The head of a clockwork figure is a printed shell with a flat crossbar inside. One lever carries it on the neck's pivot and lets a wire raise it.

Datum: the pivot's axis; "up" is along the neck, "behind" square to it.

- Pivot: a brass bush with a 5.85 mm spigot. The lever stands upright on it, its left face 4.5 mm to the right of the head's middle.
- Crossbar: underside 23.5 mm up, 3 mm thick. Two M3 × 6 screws come down through it, 2.5 mm left of the middle, 2 and 10 mm behind the pivot. No spanner reaches below.
- Wire: looped on a pin with a 2.04 mm shank, 6.1 mm behind and 13.7 mm below. Pull: 2.7 N.
- Sideways knock: 7 N, 87 mm up.

Quantity: 60 a year.

The lever needs an upright plate on the pivot and a level seat under the crossbar, so I cut one blank by laser and bend it once, by 90°.

The knock bends the plate across its thin way. At the pivot, 7 × 87 = 610 N mm acts on the 8 mm of metal left beside the bore. At 1.52 mm thick that is 610 / 3.08 = 198 MPa, before any help from the bush. S355 carries it and also takes the bend, at R2.5; hard spring strip would risk cracking there.

The seat is 18 mm wide and reaches 12 mm from the upright's left face, past the screws. Two 4.2 mm holes take clinch nuts, since no spanner gets in.

The hub is 14 mm across with a 6 mm bore for soldering. A 6 mm wide tail runs down to the wire's pin, 15 mm from the pivot, in a reamed 2 mm hole.

CAD program (build123d, mm):

```python
"""Head lever. The origin is on the pivot's axis, in the lever's right face; x runs behind, y up the neck, z to the left."""

import math
from build123d import *

NECK = (47, 383)
NECK_LEAN = 24


def turned(p, angle, about=(0, 0)):
    c, s, x, y = math.cos(math.radians(angle)), math.sin(math.radians(angle)), p[0] - about[0], p[1] - about[1]
    return about[0] + c * x - s * y, about[1] + s * x + c * y


def polar(origin, length, angle):
    return turned((origin[0] + length, origin[1]), angle, origin)


def less(a, b):
    return a[0] - b[0], a[1] - b[1]


SHEET = 1.9
THIN = 1.52
PLATE_GAP, INSIDE = 28, -39  # the pivot is fixed to the left one of two upright plates: the gap between them, and the right one's inner face, from the head's middle (left is positive)
LEFT_FACE = INSIDE + PLATE_GAP + SHEET
FLOAT = 0.2
SPIGOT_L = 4.4
BUSH_SPIGOT = 6
NOD_X = LEFT_FACE + FLOAT + SPIGOT_L  # the shoulder of the pivot's bush, where the lever's left face sits
PIN_D = 2
LEVER_EYE = 3
NOD_LEVERS = (15, 22)
HEAD_PIN = polar(NECK, NOD_LEVERS[0], -42)
CROSSBAR_Z = 23.5
HEAD_HUB = 7
HEAD_FLANGE = (-3, 15, 7.5)
HEAD_SCREWS = [(2.5, 2), (2.5, 10)]
CLINCH_HOLE = 4.2
HEAD_BEND_R = 2.5


def outline(points, plane=Plane.XY, both=False):
    """A polygon as a sketch; both: the points are its right half."""
    points = list(points) + [(-x, y) for x, y in reversed(points) if x] * both
    if sum(a[0] * b[1] - a[1] * b[0] for a, b in zip(points, points[1:] + points[:1])) < 0:
        points.reverse()
    with BuildSketch(plane) as shape:
        Polygon(*points, align=None)
    return shape.sketch


def bar(a, b, width):
    """A strip with round ends, from a to b."""
    with BuildSketch() as shape:
        SlotCenterPoint(((a[0] + b[0]) / 2, (a[1] + b[1]) / 2), b, width)
    return shape.sketch


HEAD_TAIL, HEAD_BEND_Y = turned(less(HEAD_PIN, NECK), -NECK_LEAN), CROSSBAR_Z - THIN - HEAD_BEND_R


def head_lever_outline():
    """The flat part, below the bend."""
    with BuildSketch() as shape:
        Circle(HEAD_HUB)
        add([outline([(-HEAD_HUB, 0), (HEAD_HUB, 0), (HEAD_FLANGE[1], HEAD_BEND_Y - 7), (HEAD_FLANGE[1], HEAD_BEND_Y), (HEAD_FLANGE[0], HEAD_BEND_Y), (HEAD_FLANGE[0], HEAD_BEND_Y - 7)]), bar((0, 0), HEAD_TAIL, 2 * LEVER_EYE)])
        Circle(BUSH_SPIGOT / 2, mode=Mode.SUBTRACT)
        with Locations(HEAD_TAIL):
            Circle(PIN_D / 2, mode=Mode.SUBTRACT)
    return shape.sketch


reach = HEAD_FLANGE[2] - NOD_X + THIN
with BuildPart() as part:
    extrude(head_lever_outline(), THIN)
    with BuildSketch(Plane.YZ.offset(HEAD_FLANGE[0])) as section:
        Polygon((HEAD_BEND_Y - 1, 0), (CROSSBAR_Z, 0), (CROSSBAR_Z, reach), (CROSSBAR_Z - THIN, reach), (CROSSBAR_Z - THIN, THIN), (HEAD_BEND_Y - 1, THIN), align=None)
        fillet(section.vertices().sort_by_distance((CROSSBAR_Z - THIN, THIN))[0], HEAD_BEND_R)
        fillet(section.vertices().sort_by_distance((CROSSBAR_Z, 0))[0], HEAD_BEND_R + THIN)
    extrude(amount=HEAD_FLANGE[1] - HEAD_FLANGE[0])
    with Locations(*[Plane((y, CROSSBAR_Z, x - NOD_X + THIN), z_dir=(0, 1, 0)) for x, y in HEAD_SCREWS]):
        Hole(CLINCH_HOLE / 2, 2)

result = part.part
```
